- Ties together the two lower inner arms of a double scissor lift at their middle pivot, so that they rise as one frame.
- Datum: the pivot's axis, midway between the arms.
- Arms: inner faces at ±190 mm, 80 mm high, centred on the axis, with a 68 mm flat between the rounded edges.
- Each arm holds a pivot boss of 45 mm diameter, flush with that face. A 30 mm pin runs right across from arm to arm.
- A hoop of 6 mm bar, which guides two hoses, stands on the part 53 mm from the middle.
- Room: with the lift closed, the ram barrels pass 44 mm from the axis.
- Load: a third of 1000 kg over half the deck's width gives 3.27 kN x 0.205 m = 670 N m. On arms 0.42 m apart that is 1.6 kN, and 0.55 m from the pivot it twists the part with 0.88 kN m.
- 500 a year, for dry rooms.

The pin runs through the middle of this member, so it has to be hollow, and twist is its main load. A round tube suits both. I saw it from S355, 54 mm outside with a 4 mm wall, and 380 mm long to fill the gap between the arms.

The 46 mm bore is wider than the 45 mm bosses, so the tube's wall lands on the arm itself. It also leaves 8 mm all round the pin. Outside, 54 mm leaves 7 mm of flat above and below for the weld, and the closed rams still pass 17 mm away.

If the tube alone had to keep the arms level, the shear stress would be 880,000 N mm / 14,640 mm³ = 60 N/mm². In practice the other frames share that twist.

The ends are cut square and welded all round. No vent hole is needed, because the bosses' bores open into the tube.

CAD program (FreeCAD, mm):

```python
"""Cross tube. Its axis is z and one end lies on z = 0, so the datum midway between the arms is at z = 190."""

import FreeCAD as App
import Part
from FreeCAD import Vector

INNER_Y = 210
ARM_W = 40
CROSS_TUBE_D, CROSS_TUBE_WALL = 54, 4
INNER_CLEAR = 2 * INNER_Y - ARM_W
outside = CROSS_TUBE_D
inside = CROSS_TUBE_D - 2 * CROSS_TUBE_WALL
length = INNER_CLEAR

tube = Part.makeCylinder(outside / 2, length)
bore = Part.makeCylinder(inside / 2, length)

result = tube.cut(bore)
Part.show(result)
```
